Front door of a hosed-down dosing unit (IP55); it carries pump, valve and electronics. Datum: middle of its face, z forward, mm.

- Box: flange 168 x 210, R28, at z -12. A 2.5 wall, 2.8 inside that outline, rises to z -5.8 and presses a 5 mm sponge cord. Floor z -49.5.
- Hinge: 4 mm pins, x -89.5, z -12; box knuckles 11.5 wide, in threes, 17.5 apart, about y ±45.
- M4 screws from the right: y ±67, z -27; they stay in the box.
- Pump: shaft (-40.5,-25), seal 12 x 4, four M3 on a 28 circle, motor 54 long behind; screws (-67,-5) (-14,-5).
- Valve: screws (14,-5) (67,-5); from behind, with sealing washers, (21,-46) (46,-21).
- Bases: pump 67 x 86 about (-40.5,-33.5), 3 thick, bore 16.2 round the shaft; valve 76 x 94 about (40.5,-39.5).
- Display: holes 75 x 31 about (-19.5,51), z -9.7; pane 75 x 23 x 1.
- Keys: x 32.5, 49.5, 66.5, y 51.
- Overlays: 0.28 film, 3.5 inside the door's outline, y 15 to 81.5 and from y 83 up.
- Board, z -19: (-68,64.5) (-68,22.5) (20,22.5) (41,64.5) (66,34.5).
- Clips: (-60,12.5,-20) (-46,12.5,-10.5) (33,12.5,-10.5).
- Grommets 4.5: (-9,-12) (72,-12).

4,000 yearly.

One moulding in flame-retardant ABS, mostly 2.5 mm thick, carries all of this on its own bosses.

The motor sets the main shape. Behind a flat panel its end would lie at z -56.5, beyond the box's floor. Two hollow seats raised 10 mm bring it to z -46.5, with 3 mm to spare.

A 4.6 mm groove inside the skirt grips the 5 mm cord, and the box's wall presses it to 3.3 mm. Only the left and right sides are held, so the groove's inner wall runs on as a rib 16.5 mm deep that limits how far the door bows. Cross ribs join it under the panel.

At the right, two tabs reach down to the M4 screws. Their slots are open at the end, so the loosened screws stay in the box while the door swings.

The screws that hold the module bases end in blind posts. The panel is recessed 0.5 mm for its overlays, and the shaft's seal sits in a 16 mm spigot.

The part in FreeCAD (millimetres):

```python
"""Door."""

import FreeCAD as App
import Part
from FreeCAD import Vector
from math import cos, radians, sin, tan

CASE_W = 168
CASE_H = 210
CASE_R = 28
WALL, DRAFT, RIB_DRAFT = 2.5, 1, 0.6
DOOR_D = 12
GROOVE_W = 4.6
RIB_T, RIB_Z = 1.4, -19  # the groove's inner wall runs on as a rib that keeps the door flat on the gasket
CROSS_RIB_Y, SHORT_RIBS, LONG_RIBS, LONG_RIB_Y, LONG_RIB_Z = 75, (-50, -17, 17, 50), (-68, 26), 10, -16  # under the panel
HINGE_X = -89.5
HINGE_YS = (45, -45)
HINGE_PITCH = 17.5
HINGE_PIN_D = 4
LUG_D = 9
LUG_W = 5.5
LUG_BORE = HINGE_PIN_D + 0.05
DOOR_SCREW_YS, DOOR_SCREW_Z, TAB_W, TAB_L = (67, -67), -27, 18, 22  # two screws in the box's right side lock the door's slotted tabs
HEAD_SEAT_X = 82.9
SEAT_X, SEAT_Y, SEAT_W, SEAT_L, SEAT_R, SEAT_H, SEAT_WALL = 40.5, -39, 78, 103, 22, 10, 4.1
SEAT_SCREW_X, SEAT_SCREW_Y = 26.5, -5
GROMMET_X, GROMMET_Y, GROMMET_HOLE = 31.5, -12, 4.5
ARROW_X, ARROW_Y, ARROW_L = 30.5, -80, 14
DOOR_CLIPS = {"signal": (-60, 12.5, -20), "supply": (-46, 12.5, -10.5), "probe": (33, 12.5, -10.5)}
RECESS = 0.5
BORDER = 3.5
PANEL_Y0, PANEL_Y1, HEADER_Y0 = 15, 81.5, 83
WINDOW_AT, WINDOW_W, WINDOW_H = (-19.5, 51), 65, 13.5
PANE_W, PANE_H, PANE_T = 75, 23, 1
KEYS = [(49.5 + 17 * k, WINDOW_AT[1]) for k in (-1, 0, 1)]
LCD_Z, LCD_HOLES = -9.7, [(x, y) for x in (-37.5, 37.5) for y in (-15.5, 15.5)]  # standard 16 x 2 module
BOARD_Y = 43.5
BOARD_Z = -19
BOARD_HOLES = [(68, 21), (68, -21), (-20, -21), (-41, 21), (-66, -9)]  # seen from behind
PUMP_AT = (-SEAT_X, -25, SEAT_H)
PUMP_BASE_T = 3
MOTOR_PCD = 28
RING_SEAT_D, RING_SEAT = 6.8, 1.15  # O-ring 3 x 1.5 round each motor screw
SEAL_D, SEAL_T, SPIGOT_D = 12, 4, 16  # lip seal 6 x 12 x 4
HOOD_AT = (SEAT_X, -39.5, SEAT_H)
HOOD_BASE_T = 2.5
BULGE_Y = 6
VALVE_X = -7
VALVE_BACK = -8.5
VALVE_AT = (SEAT_X + VALVE_X, HOOD_AT[1] + BULGE_Y, SEAT_H + HOOD_BASE_T - VALVE_BACK)
POSTS = [(x, y) for x in (-12.5, 12.5) for y in (-12.5, 12.5)]
HELD_POSTS = POSTS[::3]


def lean(height, angle=DRAFT):
    return abs(height) * tan(radians(angle))


def polar(r, angle):
    return r * cos(radians(angle)), r * sin(radians(angle))


def about(centre, places):
    return [(centre[0] + x, centre[1] + y) for x, y in places]


def edges_at(shape, z):
    return [e for e in shape.Edges if all(abs(v.Z - z) < 1e-5 for v in e.Vertexes)]


def runs_along(edge, axis):
    return abs(edge.tangentAt(edge.FirstParameter).dot(axis)) > 0.999


def prism(points, direction):
    return Part.Face(Part.makePolygon(points + points[:1])).extrude(direction)


def outline(w, h, r, z, at):
    """A rectangle w x h with corners r, as a wire."""
    x, y = at
    if not r:
        corners = [Vector(x + i * w / 2, y + j * h / 2, z) for i, j in ((1, 1), (-1, 1), (-1, -1), (1, -1))]
        return Part.makePolygon(corners + corners[:1])
    arcs = [
        Part.makeCircle(r, Vector(x + i * (w / 2 - r), y + j * (h / 2 - r), z), Vector(0, 0, 1), a, a + 90)
        for i, j, a in ((1, 1, 0), (-1, 1, 90), (-1, -1, 180), (1, -1, 270))
    ]
    edges = []
    for arc, following in zip(arcs, arcs[1:] + arcs[:1]):
        edges.append(arc)
        edges.append(Part.makeLine(arc.valueAt(arc.LastParameter), following.valueAt(following.FirstParameter)))
    return Part.Wire(edges)


def block(w, h, r, z0, z1, at=(0, 0), draft=DRAFT):
    """A rectangle with corners r, w x h at z0, that narrows toward z1."""
    foot = outline(w, h, r, z0, at)
    if not draft:
        return Part.Face(foot).extrude(Vector(0, 0, z1 - z0))
    inset = lean(z1 - z0, draft)
    head = outline(w - 2 * inset, h - 2 * inset, r - inset if r else 0, z1, at)
    return Part.makeLoft([foot, head], True, True)


def post(d, z0, z1, places=((0, 0),), draft=RIB_DRAFT):
    """Round bosses or holes, d across at z0, that narrow toward z1."""
    height, axis = abs(z1 - z0), Vector(0, 0, z1 - z0)
    if draft:
        return [Part.makeCone(d / 2, d / 2 - lean(height, draft), height, Vector(x, y, z0), axis) for x, y in places]
    return [Part.makeCylinder(d / 2, height, Vector(x, y, z0), axis) for x, y in places]


def hole(d, z0, z1, places=((0, 0),)):
    return post(d, z0, z1, places, 0)


def case_block(inset, z0, z1, draft=DRAFT):
    return block(CASE_W - 2 * inset, CASE_H - 2 * inset, CASE_R - inset, z0, z1, draft=draft)


def arrow(at, turn, length, head, depth):
    points = [
        (-head / 4, 0), (head / 4, 0), (head / 4, length - head), (head / 2, length - head), (0, length),
        (-head / 2, length - head), (-head / 4, length - head),
    ]
    solid = prism([Vector(x, y, 0) for x, y in points], Vector(0, 0, depth))
    solid.Placement = App.Placement(at, App.Rotation(Vector(0, 0, 1), turn))
    return solid


def hinge_eye(d, width, arm):
    """One eye of a hinge about the y axis, with its arm, drafted both ways from the axis."""
    side = width / 2 - lean(12)
    points = [(-width / 2, 0), (-side, -12), (side, -12), (width / 2, 0), (side, 12), (-side, 12)]
    sides = prism([Vector(-20, y, z) for y, z in points], Vector(40, 0, 0))
    return (
        Part.makeCylinder(d / 2, 2 * width, Vector(0, -width, 0), Vector(0, 1, 0))
        .fuse(prism([Vector(x, -width, z) for x, z in arm], Vector(0, 2 * width, 0)))
        .common(sides)
    )


def rod(d, x, z, y0, y1):
    return Part.makeCylinder(d / 2, abs(y1 - y0), Vector(x, y0, z), Vector(0, y1 - y0, 0))


def hinge_bores(d):
    return [rod(d, HINGE_X, -DOOR_D, y * 0.3, y * 3) for y in HINGE_YS]


SEATS = [(-SEAT_X, SEAT_Y), (SEAT_X, SEAT_Y)]
SEAT_SCREWS = [(x + side * SEAT_SCREW_X, SEAT_SCREW_Y) for x, _ in SEATS for side in (-1, 1)]
GROMMETS = [(x + GROMMET_X, GROMMET_Y) for x, _ in SEATS]
MOTOR_SCREWS = [polar(MOTOR_PCD / 2, a) for a in (45, 135, 225, 315)]
BOARD_SCREWS = [(-x, BOARD_Y + y) for x, y in BOARD_HOLES]


def overlay_recess(y0, y1, grow=0):
    band = Part.makeBox(CASE_W, y1 - y0 + 2 * grow, 2 * WALL, Vector(-CASE_W / 2, y0 - grow, -WALL))
    recess = case_block(BORDER - grow, 0, -RECESS, 0).common(band)
    corners = [
        e for e in recess.Edges
        if runs_along(e, Vector(0, 0, 1)) and min(abs(e.CenterOfMass.y - y0), abs(e.CenterOfMass.y - y1)) < 0.5
    ]
    return recess.makeFillet(1.5 + grow, corners)


def head_seats():
    """The counterbores in the door's tabs; their flare draws the door shut."""
    return [
        Part.makeCone(3.9 + lean(2, 20), 3.9, 2, Vector(HEAD_SEAT_X + 2, y, DOOR_SCREW_Z), Vector(-1, 0, 0))
        for y in DOOR_SCREW_YS
    ]


def door_tab():
    """Its slot slips off a door screw that is backed out by four turns, so the screw stays in the box."""
    tip = -DOOR_D - TAB_L
    points = [(-2.2, DOOR_SCREW_Z), (-2.6, tip), (2.6, tip), (2.2, DOOR_SCREW_Z)]
    slot = prism([Vector(-WALL, y, z) for y, z in points], Vector(2 * WALL, 0, 0))
    tab = block(WALL, TAB_W, 0, -DOOR_D, tip, draft=RIB_DRAFT)
    tab = tab.makeFillet(3, [e for e in edges_at(tab, tip) if runs_along(e, Vector(1, 0, 0))])
    return (
        tab
        .cut(Part.makeCylinder(2.2, 2 * WALL, Vector(WALL, 0, DOOR_SCREW_Z), Vector(-1, 0, 0)))
        .cut(slot)
    )


ribs = block(CASE_W, RIB_T, 0, -WALL, RIB_Z, (0, CROSS_RIB_Y), RIB_DRAFT)
for xs, y, z in ((SHORT_RIBS, CROSS_RIB_Y, RIB_Z), (LONG_RIBS, LONG_RIB_Y, LONG_RIB_Z)):
    for x in xs:
        ribs = ribs.fuse(block(RIB_T, CASE_H / 2 - y, 0, -WALL, z, (x, (CASE_H / 2 + y) / 2), RIB_DRAFT))
ribs = ribs.removeSplitter().common(case_block(WALL + GROOVE_W + RIB_T / 2, -WALL, RIB_Z, 0))

door = case_block(0, -DOOR_D, 0)
door = door.makeFillet(1.5, edges_at(door, 0))
for seat in SEATS:
    door = door.fuse(block(SEAT_W, SEAT_L, SEAT_R, 0, SEAT_H, seat, 4))
door = door.makeFillet(1.2, edges_at(door, SEAT_H))
eye = hinge_eye(LUG_D, LUG_W, [(0, 0), (7, 0), (7, 7.5), polar(LUG_D / 2, 115)])
for y in HINGE_YS:
    for k in range(4):
        door = door.fuse(eye.translated(Vector(HINGE_X, y + (k - 1.5) * HINGE_PITCH, -DOOR_D)))
for bore in hinge_bores(LUG_BORE):
    door = door.cut(bore)
door = door.cut(case_block(WALL, -DOOR_D, -WALL))

# Ribs and tabs
door = (
    door.fuse(case_block(WALL + GROOVE_W, -WALL, RIB_Z, RIB_DRAFT))
    .cut(case_block(WALL + GROOVE_W + RIB_T - lean(RIB_Z + WALL, RIB_DRAFT), RIB_Z, -WALL, RIB_DRAFT))
    .fuse(ribs)
)
for y in DOOR_SCREW_YS:
    door = door.fuse(door_tab().translated(Vector((CASE_W - WALL) / 2, y, 0)))
for head_seat in head_seats():
    door = door.cut(head_seat)
for seat in SEATS:
    door = door.cut(
        block(SEAT_W - 2 * SEAT_WALL, SEAT_L - 2 * SEAT_WALL, SEAT_R - SEAT_WALL, -WALL, SEAT_H - WALL, seat)
    )

# Panel
door = (
    door.cut(overlay_recess(PANEL_Y0, PANEL_Y1, 0.2))
    .cut(overlay_recess(HEADER_Y0, CASE_H, 0.2))
    .cut(block(PANE_W + 0.6, PANE_H + 0.6, 2, 0, -RECESS - PANE_T, WINDOW_AT, 0))
    .cut(block(WINDOW_W + 2, WINDOW_H + 2, 1, 0, -WALL, WINDOW_AT, 0))
    .cut(hole(8, 0, -WALL, KEYS))
)

# Seats
door = (
    door.multiFuse(post(7.5, SEAT_H - WALL, -3, SEAT_SCREWS))
    .cut(hole(2.8, SEAT_H, -1.2, SEAT_SCREWS))
    .cut(hole(GROMMET_HOLE, SEAT_H, SEAT_H - WALL, GROMMETS))
)
for x, _ in SEATS:
    up = arrow(Vector(x - ARROW_X, ARROW_Y, SEAT_H), 0, ARROW_L, 5.5, -0.3)
    down = arrow(Vector(x + ARROW_X, ARROW_Y + ARROW_L, SEAT_H), 180, ARROW_L, 5.5, -0.3)
    door = door.cut(up).cut(down)

# Motor spigot, seal pocket, screw holes and bosses
door = (
    door.multiFuse(post(SPIGOT_D, SEAT_H, SEAT_H + PUMP_BASE_T, [PUMP_AT[:2]], 0))
    .cut(hole(SEAL_D, SEAT_H + PUMP_BASE_T, SEAT_H + PUMP_BASE_T - SEAL_T, [PUMP_AT[:2]]))
    .cut(post(SEAL_D + 0.6, SEAT_H + PUMP_BASE_T, SEAT_H + PUMP_BASE_T - 1, [PUMP_AT[:2]], 25))
    .cut(hole(9.2, SEAT_H, SEAT_H - WALL, [PUMP_AT[:2]]))
    .cut(hole(3.4, SEAT_H, SEAT_H - WALL, about(PUMP_AT, MOTOR_SCREWS) + about(VALVE_AT, HELD_POSTS)))
    .cut(hole(RING_SEAT_D, SEAT_H - WALL, SEAT_H - WALL + RING_SEAT, about(PUMP_AT, MOTOR_SCREWS)))
    .multiFuse(post(5.2, -WALL, LCD_Z, about(WINDOW_AT, LCD_HOLES)))
    .cut(hole(1.7, LCD_Z, -WALL - 0.5, about(WINDOW_AT, LCD_HOLES)))
    .multiFuse(post(6.5, -WALL, BOARD_Z, BOARD_SCREWS))
    .cut(post(2.4, BOARD_Z, -WALL, BOARD_SCREWS))
)
for x, y, z in DOOR_CLIPS.values():
    door = door.multiFuse(post(6.5, -WALL, z, [(x, y)])).cut(post(2.4, z, -WALL, [(x, y)]))

result = door.removeSplitter()
Part.show(result)
```
